- Holds the motor, rotor bearings and arm end in one pod of a toy quadcopter. Datum: rotor axis at arm-axis height; x outward, z up, mm.
- Arm: 8 × 8 tube along x, ending at x −32; vertical 4.4 hole at x −42.
- Motor: axis x −18, shaft down, face z −13.5; 20.4 diameter, flats 15.4 apart facing ±x; boss 6.15; M2 screws at y ±6. It loses 5 W, runs 55 K above air of up to 35 °C, and needs airflow.
- Rotor shaft: 3 mm, in two 683 bearings (3 × 7 × 3). Shim below at z −15, collar above at z 20.
- Upper cover: seam z −4; egg outline reaching 26 inward, 25 outward, 20 sideways, joined to a round of radius 13.2 about the motor and to a socket over the arm, out to x −50; 1.0 wall; screws x −16.5, y ±15.
- Gear cover: seam z −10, radius 18.5, joined to a round of radius 12.7 about the motor; 1.0 wall.
- Guard: lies against the frame's underside at z −10, screws at radius 21.4, ±22°.
- Lamp wires descend at x −28.
- Lift 2.6 N, torque 48 mN m.
- 80,000 yearly.

The motor seat can reach 35 + 55 = 90 °C, which is too close to the softening of ABS. I choose PA6-GF30, injection moulded, so that one piece fixes the spacing of motor and rotor.

The bearings sit at the two ends of a tower, from z −15 to 20, with centres 32 mm apart. The tower is 9.4 mm across at the top, which leaves about 1.2 mm round the bearing, and four gussets brace it. Eight crush ribs in each seat bite 0.045 mm a side, so the bearings press in by hand tool. Lift pushes the lower bearing up against a moulded shoulder.

The motor drops into a well from above, with 0.15 mm of play at the well's floor, and is centred by its boss. Three 7 mm holes in the floor pass its cooling air down to the gear cover. The arm drops over a hollow peg, which keeps its wires clear of the cross screw.

CAD program (build123d, mm):

```python
"""Pod frame."""

import functools
import math
from build123d import *

SEAM = -4  # frames and pods part at the underside of the tubes
CORNER, ROOT = 0.65, 0.4  # radii inside the mouldings: between walls, and at the roots of ribs and bosses
LIP, LIP_THICK, LIP_PLAY = 1.5, 1.2, 0.12  # the lips that locate one shell in the next
DRAFT, PIN_DRAFT = math.tan(math.radians(0.8)), math.tan(math.radians(0.6))
PILOT = 1.6
CLEAR = 2.3
BOSS = 4.2
TUBE = 8
TUBE_SEAT = 8.15
PEG = 4.1
PEG_BORE = 2.05
POD_WALL = 1.2
COVER_WALL = 1
POD_FLOOR = -10
DOME_ROWS = [(SEAM, 26, 25, 20), (2, 25.5, 23.4, 19.3), (8, 24, 20, 17.3), (13, 21, 16, 14.5), (17, 16.5, 12, 11.4), (20, 11, 8.8, 8.5), (22, 6.4, 6.4, 6.4)]  # z, inward, outward, half width
MOTOR_X = -18
TURRET_FOOT = 13.2
POD_SOCKET = [(-50, 5.4, 3.6, 4, 5.4), (-38, 6, 3.7, 4.2, 5.5), (-25, 9.5, 6, 4.5, 12)]  # x, half width, shoulder, half width on top, top
POD_COLLAR = (3, 0.4)  # round the socket's mouth: length, height
POD_LIPS = [(-115, -97), (-79, -63), (-9, 9), (63, 79), (97, 115)]  # from and to which bearing
POD_TUBE_SCREW, POD_TUBE_RIB = -42, -33.5
FLOOR_VENT, FLOOR_VENTS = 7, [(0, -9.5), (9.5, 0), (0, 9.5)]
POD_SCREWS, POD_BOSS = [(-16.5, -15), (-16.5, 15)], 6
GEAR_COVER = 18.5
TOWER, TOWER_BOTTOM, TOWER_TOP, TOWER_BORE = 9.4, -15, 20, 6
BEARING = (3, 7, 3)  # 683: bore, outside, width
SEAT_PLAY, CRUSH_RIBS, CRUSH = 0.03, 8, 0.045  # a side, in each bearing's seat
MOTOR_FACE, MOTOR_SIZE, MOTOR_BOSS, MOTOR_SCREWS = -13.5, (20.4, 15.4, 28), 6.15, 12
GUARD_SCREWS = [(21.4 * math.cos(math.radians(22)), s * 21.4 * math.sin(math.radians(22))) for s in (-1, 1)]


def shrunk(points, by):
    """An anticlockwise outline with each side moved inward."""
    moved = []
    for before, here, after in zip(points[-1:] + points[:-1], points, points[1:] + points[:1]):
        a, b = (Vector(0, 0, 1).cross(way.normalized()) for way in (Vector(here) - Vector(before), Vector(after) - Vector(here)))
        corner = Vector(here) + (a + b) * (by / (1 + a.dot(b)))
        moved.append((corner.X, corner.Y))
    return moved


def oblong(x0, x1, half, y=0):
    return [(x0, y - half), (x1, y - half), (x1, y + half), (x0, y + half)]


def stacked(*levels, radius=0):
    """A faceted solid through (z, outline) levels; a radius rounds the corners of each."""
    wires = [Wire.make_polygon([(x, y, z) for x, y in outline]) for z, outline in levels]
    return Solid.make_loft([wire.fillet_2d(radius, wire.vertices()) if radius else wire for wire in wires], ruled=True)


def block(x0, x1, y0, y1, z0, z1):
    return Solid.make_box(x1 - x0, y1 - y0, z1 - z0, Plane((x0, y0, z0)))


def rib(outline, root, tip):
    """A drafted prism that has the outline at its tip."""
    return stacked((root, shrunk(outline, -DRAFT * abs(tip - root))), (tip, outline))


def pin(at, z0, z1, d, on=Plane.XY):
    return on.location * Solid.make_cylinder(d / 2, abs(z1 - z0), Plane((*at, min(z0, z1))))


def post(at, root, tip, d, on=Plane.XY):
    """A drafted round that is d across at its tip."""
    length = abs(tip - root)
    return on.location * Solid.make_cone(d / 2 + DRAFT * length, d / 2, length, Plane((*at, root), z_dir=(0, 0, tip - root)))


def cored(at, mouth, end, d):
    """A moulded hole that is d across at half its depth."""
    depth = abs(end - mouth)
    return Solid.make_cone(d / 2 + PIN_DRAFT * depth / 2, d / 2 - PIN_DRAFT * depth / 2, depth, Plane((*at, mouth), z_dir=(0, 0, end - mouth)))


def turned(profile, at=(0, 0), corners=()):
    """A solid of revolution about z from (radius, z) points; corners: (index, radius) of those that are rounded."""
    face = Face(Wire.make_polygon([(r, 0, z) for r, z in profile]))
    for index, radius in corners:
        face = face.fillet_2d(radius, [face.vertices().sort_by_distance((profile[index][0], 0, profile[index][1]))[0]])
    return Pos(*at) * Solid.revolve(face, 360, Axis.Z)


def corners(shape, way):
    """The edges at which two faces meet steeply: in a hollow (way 1) or on a ridge (way -1)."""
    normals, found = {}, ShapeList()
    for face in shape.faces():
        for edge in face.edges():
            normal = face.normal_at(edge @ 0.5)
            if way * normal.cross(normals.setdefault(edge, normal)).dot(edge % 0.5) < -0.45:
                found.append(edge)
    return found


def inside_corners(shape, *levels):
    """All of them, or those that lie level at one of the given heights."""
    return ShapeList(edge for edge in corners(shape, 1) if not levels or any(lies_at(edge, z) for z in levels))


def corners_within(shape, room):
    """The inside corners that lie in a room."""
    return ShapeList(edge for edge in corners(shape, 1) if room.solid().is_inside(edge @ 0.5))


def parallel_to(axis):
    """Picks the edges that run along an axis."""
    return lambda edge: abs((edge % 0.5).dot(axis.direction)) > 0.99


def rounded(room, mouth, radius=CORNER):
    """A room whose edges are rounded, but for those of its open face at the height of its mouth."""
    return room.fillet(radius, [edge for edge in corners(room, -1) if not lies_at(edge, mouth)])


def lies_at(edge, z):
    return all(abs((edge @ t).Z - z) < 0.001 for t in (0, 0.5, 1))


def row_at(rows, x):
    """The row at x, on smooth curves through the given rows that never overshoot them."""
    rates = [[(v - u) / (b[0] - a[0]) for u, v in zip(a, b)] for a, b in zip(rows, rows[1:])]
    slopes = [rates[0], *([2 * p * q / (p + q) if p * q > 0 else 0 for p, q in zip(a, b)] for a, b in zip(rates, rates[1:])), rates[-1]]
    k = max(sum(row[0] <= x for row in rows[:-1]) - 1, 0)
    h = rows[k + 1][0] - rows[k][0]
    t = (x - rows[k][0]) / h
    return [(1 + 2 * t) * (1 - t) ** 2 * a + t * (1 - t) ** 2 * h * p + t * t * (3 - 2 * t) * b + t * t * (t - 1) * h * q
            for a, b, p, q in zip(rows[k], rows[k + 1], slopes[k], slopes[k + 1])]


def inset_row(rows, x, inset, sizes):
    """The row at x with the given sizes moved inward, square to the skin."""
    row, ahead = row_at(rows, x), row_at(rows, x + 0.01)
    return [v - inset * math.hypot(1, (w - v) / 0.01) * (k in sizes) for k, (v, w) in enumerate(zip(row, ahead))]


def steps(start, end, count):
    return [start + (end - start) * k / count for k in range(count + 1)]


def socket_bottom(rows, inset=0, top=SEAM, radius=0):
    """The lower part of a socket, from rows of x, half width, half width underneath, bottom; a radius rounds the edges of its bottom."""
    wires = []
    for x, half, flat, bottom in rows:
        side = [(half - inset, top), (half - 0.03 - inset, SEAM - 0.5 + inset / 2), (flat - inset / 2, bottom + inset)]
        section = Wire.make_polygon([(x, -y, z) for y, z in side] + [(x, y, z) for y, z in reversed(side)])
        wires.append(section.fillet_2d(radius, section.vertices().group_by(Axis.Z)[0]) if radius else section)
    return Solid.make_loft(wires, ruled=True)


def tube_peg(at, root, tip):
    """A hollow peg through an arm tube; its chamfered nose parts the wires."""
    way, r, bore = math.copysign(1, tip - root), PEG / 2, PEG_BORE / 2
    lean = PIN_DRAFT * abs(tip - root)
    return turned([(bore, root), (r + lean, root), (r, tip - 0.3 * way), (r - 0.3, tip), (bore + lean, tip)], at)


def lip(start, end, floor, seam=SEAM):
    """The foot that ties a lip to its shell's wall and floor, and the lip on the rim; the shell's inside is to its left."""
    start, end = Vector(start), Vector(end)
    length = (end - start).length
    place = Plane(start, x_dir=end - start, z_dir=(0, 0, 1)).location
    return place * rib(shrunk(oblong(0, length, 1.5, LIP_THICK - 1.5), -DRAFT * LIP), floor, seam), place * rib(oblong(0, length, LIP_THICK / 2, LIP_THICK / 2), seam, seam + LIP)


def egg_point(angle, z, inward, outward, half):
    c, s = math.cos(angle), math.sin(angle)
    n = 2 if c > 0 else 2 + 0.4 * min(1, (inward - half) / 6)
    reach = (abs(c) ** n + abs(s) ** n) ** (-1 / n)
    return ((outward if c > 0 else inward) * c * reach, half * s * reach, z)


def egg(*row):
    points = [egg_point(angle, *row) for angle in steps(math.pi, 3 * math.pi, 20)[:-1]]
    return Wire(Edge.make_spline(points, periodic=True, parameters=list(range(21))))


@functools.cache
def pod_frame_skin(inset=0):
    top, bottom, lean = SEAM + bool(inset), POD_FLOOR + inset, 0.25
    _, *plan = DOME_ROWS[0]
    (tip, tip_half, *_), (step, step_half, *_), (root, root_half, *_) = POD_SOCKET
    with BuildPart() as skin:
        add(Solid.make_loft([egg(bottom, *(v - inset - lean for v in plan)), egg(top, *(v - inset for v in plan))], ruled=True))
        add(turned([(0, bottom), (TURRET_FOOT - inset - lean, bottom), (TURRET_FOOT - inset, top), (0, top)], (MOTOR_X, 0)))
        add(socket_bottom([(step + inset, step_half + 0.27 * inset, 4.6, -7.2), (root, root_half, 7, POD_FLOOR + 0.3)], inset, top))
        if not inset:
            add(socket_bottom([(tip, tip_half, 4.6, -5.4), (step, step_half, 5, -5.6)]))
            length, high = POD_COLLAR
            add(socket_bottom([(x, tip_half + high, 4.6 + high, -5.4 - high) for x in (tip, tip + length)]))
    return skin.part


def motor_shape(root, tip, grow):
    """The motor's flat-sided outline, grown all round, and drafted toward its root."""
    diameter, flats, _ = MOTOR_SIZE
    return post((MOTOR_X, 0), root, tip, diameter + 2 * grow) & rib(oblong(MOTOR_X - flats / 2 - grow, MOTOR_X + flats / 2 + grow, 20), root, tip)


def tower_gusset(reach):
    """A gusset of the bearing tower, which goes on as a low rib."""
    inside, top = POD_FLOOR + POD_WALL, SEAM - 0.5
    profile = Wire.make_polygon([(x, -1, z) for x, z in ((4, inside), (reach, inside), (reach, top), (10.3, top), (5.7, 9), (4, 9))])
    return Solid.extrude(Face(profile), (0, 2, 0)) & stacked((inside, oblong(3, 31, 0.63)), (10, oblong(3, 31, 0.45)))


def tower_bore():
    """Seats of two 683 bearings, each with a lead-in, crush ribs and a shoulder for its outer ring."""
    _, seat, width = BEARING
    r, neck, low, high = seat / 2 + SEAT_PLAY, TOWER_BORE / 2, TOWER_BOTTOM, TOWER_TOP
    crest = seat / 2 - CRUSH
    with BuildPart() as bore:
        add(turned([(0, low), (r + 0.3, low), (r, low + 0.3), (r, low + width), (neck, low + width), (neck - 0.2, (low + high) / 2),
                    (neck, high - width), (r, high - width), (r, high - 0.3), (r + 0.3, high), (0, high)]))
        section = Face(Wire.make_polygon([(x, -0.5, z) for x, z in ((r + 0.15, low + 0.35), (r + 0.15, high - 0.35), (crest, high - 1), (crest, low + 1))]))
        with PolarLocations(0, CRUSH_RIBS):
            add(Solid.extrude(section, (0, 1, 0)), mode=Mode.SUBTRACT)
    return bore.part


inside, well_side = POD_FLOOR + POD_WALL, MOTOR_SIZE[1] / 2 + 0.55
rim = inset_row(DOME_ROWS, SEAM + LIP, COVER_WALL + LIP_PLAY, (1, 2, 3))
feet, lips = zip(*(lip(*(egg_point(math.radians(angle), *rim)[:2] for angle in bearings), inside) for bearings in POD_LIPS))
# Bearing tower with four gussets, tied to the rim and to the cross ribs along the motor's flats
with BuildPart() as tower:
    add(post((0, 0), inside, TOWER_TOP, TOWER))
    add([Rot(0, 0, side * angle) * tower_gusset(reach) for angle, reach in ((45, 30), (135, 13.7)) for side in (-1, 1)])
    fillet(inside_corners(tower.part).filter_by(parallel_to(Axis.Z)), POD_WALL / 2)
ribs = [rib(oblong(x - 0.6, x + 0.6, 21), inside, SEAM - 0.3) for x in (MOTOR_X - well_side, MOTOR_X + well_side)]
with BuildPart() as frame:
    add(pod_frame_skin())
    add(pod_frame_skin(POD_WALL), mode=Mode.SUBTRACT)
    add(rib(oblong(POD_TUBE_RIB - 0.5, POD_TUBE_RIB + 0.5, 9), POD_FLOOR, SEAM) & pod_frame_skin(POD_WALL / 2))  # under the tube
    fillet(corners_within(frame.part, pod_frame_skin(POD_WALL / 2)).filter_by(lambda edge: edge.center().X < MOTOR_X - 10 and edge.center().Z > inside + 0.1), ROOT + 0.1)
    add([part & (pod_frame_skin(POD_WALL / 2) + pin((0, 0), inside, TOWER_TOP, 25)) for part in (tower.part, *ribs, *feet)])
    # Bosses of the covers and the guard
    add([*(post(at, SEAM, POD_FLOOR, POD_BOSS - 0.2) for at in POD_SCREWS), *(post(at, inside, SEAM, BOSS) for at in GUARD_SCREWS)])
    # Underneath: the motor's well and the tower's foot
    add([motor_shape(POD_FLOOR + 0.5, TOWER_BOTTOM, 1.1), post((0, 0), POD_FLOOR + 0.5, TOWER_BOTTOM, TOWER + 0.6)])
    add(rounded(motor_shape(SEAM, MOTOR_FACE, 0.15), SEAM), mode=Mode.SUBTRACT)
    fillet(inside_corners(frame.part, inside), ROOT + 0.1)
    fillet(inside_corners(frame.part, POD_FLOOR), ROOT)
    add(pin((MOTOR_X, 0), TOWER_BOTTOM, MOTOR_FACE, MOTOR_BOSS + 0.1), mode=Mode.SUBTRACT)
    add([pin((MOTOR_X, side * MOTOR_SCREWS / 2), TOWER_BOTTOM, MOTOR_FACE, CLEAR) for side in (-1, 1)], mode=Mode.SUBTRACT)
    add(tower_bore(), mode=Mode.SUBTRACT)
    add([pin(at, POD_FLOOR, inside + 1, FLOOR_VENT) for at in FLOOR_VENTS], mode=Mode.SUBTRACT)
    add([*(cored(at, POD_FLOOR, SEAM, CLEAR) for at in POD_SCREWS), *(cored(at, POD_FLOOR, SEAM, PILOT) for at in GUARD_SCREWS)], mode=Mode.SUBTRACT)
    # A spigot inside the gear cover's rim, lips inside the pod cover's, and the tube's peg, cheeks and boss
    r = GEAR_COVER - COVER_WALL - 0.1 - LIP_PLAY
    spigot = [(r - 2, POD_FLOOR + 0.3), (r - 2, POD_FLOOR), (r - LIP_THICK - 0.1, POD_FLOOR), (r - LIP_THICK, POD_FLOOR - LIP), (r - 0.1, POD_FLOOR - LIP), (r, POD_FLOOR), (r, POD_FLOOR + 0.3)]
    add(turned(spigot, corners=[(2, ROOT)]) & rib(oblong(-6.5, 30, 30), inside, POD_FLOOR - 2 * LIP))
    add([*lips, tube_peg((POD_TUBE_SCREW, 0), SEAM, TUBE / 2 - 0.2)])
    add([rib(oblong(POD_TUBE_RIB - 0.4, POD_TUBE_RIB + 0.4, 0.5, side * (TUBE_SEAT / 2 + 0.55)), SEAM, -0.5) for side in (-1, 1)])
    add(post((POD_TUBE_SCREW, 0), SEAM - 1, -8.8, BOSS))
    add(cored((POD_TUBE_SCREW, 0), POD_FLOOR, SEAM, PILOT), mode=Mode.SUBTRACT)
    add(block(MOTOR_X - 11, MOTOR_X - 9.3, -3, 3, POD_FLOOR - 1, inside + 1), mode=Mode.SUBTRACT)  # way of the lamp's wires

result = frame.part
```
